Below a glowing heater coil in high vacuum stands an alumina support that must stay much cooler than the coil. A stack of three identical reflectors lies between them; this is one reflector.

- The lowest lies on the support's flat top, 32.6 mm across. Alumina washers, 6 mm outside, 2.2 bore and 1.6 thick, separate the others.
- The coil's lowest wire is 6.1 mm above the support's top. The stack must end at least 1.5 mm below it.
- A thermocouple of 1.6 mm diameter rises through the centre.
- A loose wall of 33 mm bore surrounds the stack. The reflectors must not jam in it, hot or cold.
- The coil reaches about 2,000 °C.
- 72 a year, with spares likely, since they get coated.

Each reflector is a plain disc of 0.3 mm tantalum, which survives next to the coil. Three discs and two washers stack to 3 × 0.3 + 2 × 1.6 = 4.1 mm, so 2 mm remain below the wire. With equal surfaces, three reflectors cut the radiated heat to about a quarter.

The outside is 32 mm. That covers nearly the whole support and leaves 0.5 mm to the wall all round. The 2.2 mm hole matches the washers and lets the disc shift 0.3 mm on the probe. With 1 mm of play across the wall's bore, the disc stays free even if the two touch on one side.

Flat and round, it comes off the laser finished apart from cleaning. There is no right way up, and a coated disc is simply replaced.

The part in build123d (millimetres):

```python
"""Floor shield."""

from functools import cache
from build123d import *

SHIELD_BORES = (33, 37)
SHIELD_T = 0.3
FLOOR_WASHER = (2.2, 6, 1.6)
HERE = [Location()]


def turned(*profile, place=HERE[0], mode=Mode.ADD):
    """Revolves a closed profile of (diameter, z) about the place's z."""
    with BuildSketch(Plane(place * Plane.XZ.location)) as outline:
        with BuildLine():
            Polyline(*((d / 2, z) for d, z in profile), close=True)
        make_face()
    revolve(outline.sketch, Axis(place), mode=mode)


@cache
def make_floor_shield():
    return ring(FLOOR_WASHER[0], SHIELD_BORES[0] - 1, SHIELD_T)


def ring(bore, outside, high):
    with BuildPart() as piece:
        turned((bore, 0), (outside, 0), (outside, high), (bore, high))
    return piece.part


result = make_floor_shield()
```
